In a wound lithium-ion roll, the two electrodes must never touch, yet ions must pass between them. This part does both jobs.

Wound in with it:

| Strip | Thickness | Width | Turns |
|---|---|---|---|
| Anode | 0.12 mm | 88 mm | 28 |
| Cathode | 0.165 mm | 85 mm | 27 |

- The anode is the first and the last electrode.
- The roll is flat, 144 mm wide, round a core gap of 0.4 mm. It may be 17.8 mm thick.
- The roll's room is 91.4 mm high.
- The strips may wander by up to 1 mm sideways in winding.
- No electrode may lie bare at the core or on the outside.
- It soaks in carbonate electrolyte at −20 to 55 °C.
- 6,000,000 sets a year, one for each roll.

Both faces of each electrode need covering, so two films are wound in, one on each side of the cathode. They are porous polyethylene, which soaks up the electrolyte and lets ions through.

Thickness is costly here: the films cross the roll 120 times. At 0.012 mm they take 1.44 mm and the roll comes to 17.5 mm. A 0.020 mm film would make it 18.4 mm, over the limit.

A width of 91 mm puts the films 1.5 mm past the anode at each edge, more than the strips may wander.

Both films start one turn before the anode and run on one turn after it. There they close on each other, so three layers lie inside the first anode turn and three outside the last.

CAD program (build123d, mm):

```python
"""Separator. Both films of a roll: they run between the electrodes, and close on each other ahead of them and behind."""

from collections import namedtuple
from build123d import *

TURNS, CORE, ROLL_L = 27, 0.4, 144
AL_FOIL, LFP_COAT, CATHODE_W = 0.015, 0.075, 85
CU_FOIL, GRAPHITE_COAT, ANODE_W = 0.01, 0.055, 88
SEPARATOR_T, SEPARATOR_W = 0.012, 91
OVERRUN = 10  # of the anode past each end of the cathode
Strip = namedtuple("Strip", "thick width foil turns short")
SEPARATOR = Strip(SEPARATOR_T, SEPARATOR_W, None, range(TURNS + 3), 0)
ANODE = Strip(CU_FOIL + 2 * GRAPHITE_COAT, ANODE_W, CU_FOIL, range(1, TURNS + 2), 0)
CATHODE = Strip(AL_FOIL + 2 * LFP_COAT, CATHODE_W, AL_FOIL, range(1, TURNS + 1), OVERRUN)
LAYERS = [SEPARATOR, ANODE, SEPARATOR, CATHODE]  # from the inside out
ROLL_T = CORE + 2 * sum(strip.thick * len(strip.turns) for strip in LAYERS)
ROLL_FLAT = ROLL_L - ROLL_T


def depths(strip):
    """From the roll's middle to the inner face of each turn of an electrode."""
    layer = LAYERS.index(strip)
    return [CORE / 2 + sum(under.thick for k, under in enumerate(LAYERS) for n in under.turns if (n, k) < (turn, layer))
            for turn in strip.turns]


def first_turn(strip):
    # Simplified to a closed lap; as wound, an electrode's first turn runs on into the spiral
    with BuildSketch() as lap:
        SlotCenterToCenter(ROLL_FLAT, 2 * (depths(strip)[0] + strip.thick))
        SlotCenterToCenter(ROLL_FLAT, 2 * depths(strip)[0], mode=Mode.SUBTRACT)
    return lap.sketch


def spiral(strip):
    """The further turns of an electrode, wound flat."""
    x, edges, ends = ROLL_FLAT / 2, [], []
    for face in (0, strip.thick):
        points = [Vector(u * x, v * (y + face)) for y in depths(strip)[1:] for u, v in ((-1, 1), (1, 1), (1, -1), (-1, -1))]
        points[0].X = points[-1].X = strip.short - x
        for n, (a, b) in enumerate(zip(points, points[1:])):
            edges.append(Edge.make_tangent_arc(a, (a.X, 0), b) if n % 2 else Edge.make_line(a, b))
        ends.append((points[0], points[-1]))
    return Face(Wire(edges + [Edge.make_line(*end) for end in zip(*ends)]))


with BuildPart() as films:
    with BuildSketch():
        SlotCenterToCenter(ROLL_FLAT, ROLL_T)
        SlotCenterToCenter(ROLL_FLAT, CORE, mode=Mode.SUBTRACT)
        add([spiral(ANODE), spiral(CATHODE)], mode=Mode.SUBTRACT)
    extrude(amount=SEPARATOR_W)
    for strip in (ANODE, CATHODE):
        extrude(Pos(Z=(SEPARATOR_W - strip.width) / 2) * first_turn(strip), SEPARATOR_W, mode=Mode.SUBTRACT)

result = films.part
```
